- Turned from below by a hooked pole, this part draws a hatch's bolt; the hatch is also pulled open by it.
- Datum: its axis, with z = 0 on the hatch's upper face. The hatch is 36 mm thick with a 20.5 mm bore, widened to 22.5 mm in the top 3 mm.
- Above: a fixed floor with its underside at z = 3 and its top at z = 5. A slot in it, 6 mm wide on a radius of 10.5 mm, allows 50 degrees of swing. The bolt's 3 mm plate slides on top and must be moved 8.9 mm.
- Pole hook: a bar 7 x 6 mm bent on a 10 mm radius. It must enter easily and swivel as the hatch tilts.
- Loads: 200 N pull, 80 N push, 2.5 N m of twist against the slot's end.
- Damp, -10 to +50 °C. Yearly need: 20,000.

Twist decides the material: PA6-GF30, moulded in one piece with a side core through the eye.

The 20 mm barrel turns in the hatch's bore. A 30 mm flange, 2.75 mm thick, rests on the hatch and takes the pull; a push lifts it 0.25 mm against the floor above. A 5 mm pin at radius 10.5 reaches z = 8, the top of the bolt's plate. Over 50 degrees it moves 2 x 10.5 x sin 25 = 8.9 mm.

The barrel is bored to 15 mm, with 2.5 mm walls and a 2.5 mm bottom, so that it cools evenly.

Under the hatch hangs a tongue 18.5 mm wide, 22 mm deep and about 4 mm thick, with an 11 mm hole. The hook's diagonal is 9.2 mm, so it enters easily. A 200 N pull gives about 7 MPa beside the hole. I estimate nearly 80 MPa under full twist, which has to be tested.

CAD program (OpenSCAD, mm):

```openscad
// Lock hub. The pole hooks into its eye under the hatch: a twist draws the bolt, a pull opens the hatch, and the hook swivels as it tilts.

$fn = 96;

PLAY = 0.5;
HATCH_T = 36;
DRAFT = 0.6;
CASE_WALL = 2;
FLOOR_H = 5;
HUB_D = 20;
HUB_FLANGE = 30;
HUB_WALL = 2.5;
EYE_W = 18.5;  // it takes any loft hook
EYE_T = 4;
EYE_H = 22;
EYE_HOLE = 11;
EYE_Z = EYE_W / 2 - EYE_H - HATCH_T;
CRANK_R = 10.5;
CRANK_PIN = 5;
SLIDE_PLAY = 0.25;
BOLT_T = 3;
FLANGE_T = FLOOR_H - CASE_WALL - SLIDE_PLAY;
eps = 0.01;

// Radius r at z = 0, narrowing upwards; lead extends the cone below z = 0.
module drafted_cylinder(r, h, lead = 0) {
    translate([0, 0, -lead])
        cylinder(h = h + lead, r1 = r + lead * tan(DRAFT), r2 = r - h * tan(DRAFT));
}

module hub_bore() {
    translate([0, 0, FLANGE_T])
        mirror([0, 0, 1])
            drafted_cylinder(HUB_D / 2 - HUB_WALL, FLANGE_T + HATCH_T - HUB_WALL, eps);
}

module eye_draft() {
    tip = EYE_T / 2 - 2 * EYE_H * tan(DRAFT);
    rotate([90, 0, 90])
        linear_extrude(2 * EYE_W, center = true)
            polygon([
                [-EYE_T / 2, -HATCH_T + eps],
                [-tip, -HATCH_T - 2 * EYE_H],
                [tip, -HATCH_T - 2 * EYE_H],
                [EYE_T / 2, -HATCH_T + eps],
            ]);
}

// The sides run on above the eye, so only its bottom corners are rounded.
module eye_profile() {
    fillet_r = EYE_W / 2 - PLAY;
    difference() {
        offset(r = fillet_r)
            offset(delta = -fillet_r)
                polygon([
                    [-EYE_W / 2 - PLAY / 2, -HATCH_T + EYE_H],
                    [PLAY / 2 - EYE_W / 2, -HATCH_T - EYE_H],
                    [EYE_W / 2 - PLAY / 2, -HATCH_T - EYE_H],
                    [EYE_W / 2 + PLAY / 2, -HATCH_T + EYE_H],
                ]);
        translate([0, EYE_Z])
            circle(d = EYE_HOLE);
    }
}

module eye() {
    intersection() {
        rotate([90, 0, 0])
            linear_extrude(2 * EYE_T, center = true)
                eye_profile();
        eye_draft();
    }
}

module barrel() {
    mirror([0, 0, 1])
        drafted_cylinder(HUB_D / 2, HATCH_T, eps);
}

module flange() {
    translate([0, 0, FLANGE_T])
        mirror([0, 0, 1])
            drafted_cylinder(HUB_FLANGE / 2, FLANGE_T);
}

module crank_pin() {
    translate([0, CRANK_R, FLANGE_T])
        drafted_cylinder(CRANK_PIN / 2, FLOOR_H + BOLT_T - FLANGE_T, eps);
}

union() {
    difference() {
        union() {
            eye();
            barrel();
            flange();
        }
        hub_bore();
    }
    crank_pin();
}
```
